Four posts hang a battery plate under a drone's body; we need 1,200 a year. Each one joins two parallel plates, both 2 mm thick, whose facing sides are 50 mm apart. Take the upper plate's underside as datum. An M2.5 × 8 cap screw comes through each plate, in line with the post.

The posts stand at the corners of a rectangle 67 mm wide and 132 mm long. The battery slides in lengthwise between them and needs at least 58 mm clear across.

The lower plate carries the battery and a camera slide. In a hard landing with the camera fully forward, a front post is pulled with about 55 N. Sideways jolts reach 75 N, shared by all four. The posts are exposed to outdoor air but not to rain.

Two screws in line and 50 mm between plates ask for a plain round post with a thread in each end. I cut it from 5 mm 6061-T6 bar, face it to 50 mm and anodise it.

At 5 mm diameter the posts leave 67 − 5 = 62 mm for the battery, 4 mm more than asked. The wall round the M2.5 thread is 1.25 mm. A 55 N pull over that section of 14.7 mm² is under 4 MPa. The sideways jolt matters more: 19 N on each post at half its length gives 19 × 25 / 11.5 = 41 MPa, still low for this alloy.

The screws reach 6 mm into the post. I tap 7 mm deep and drill 8.5 mm, so neither screw bottoms before it clamps the plate. Both rims have a 0.3 mm chamfer. The two ends are alike, so the post fits either way up.

The model, in CadQuery:

```python
"""Battery post. Stands on the lower plate at z = 0; the upper plate's underside, the datum, is at z = 50."""

import cadquery as cq

M25 = 2.5
M25_DRILL = 2.05
TAP_DEPTH, TAP_DRILL_DEPTH = 7, 8.5
LEAD_IN = 0.3
SPACER_D = 5
POST_L = 50


def tapped_hole(wp, thread, drill, depth, drilled):
    """Cuts a blind tapped hole down from the workplane."""
    return wp.cboreHole(drill, thread, depth, drilled)


length = POST_L

piece = (
    cq.Workplane("XY")
    .circle(SPACER_D / 2)
    .extrude(length)
    .edges("%CIRCLE")
    .chamfer(LEAD_IN)
)
for end in (">Z", "<Z"):
    piece = tapped_hole(
        piece.faces(end).workplane(origin=(0, 0, 0)),
        M25, M25_DRILL, TAP_DEPTH, TAP_DRILL_DEPTH,
    )

result = piece
```
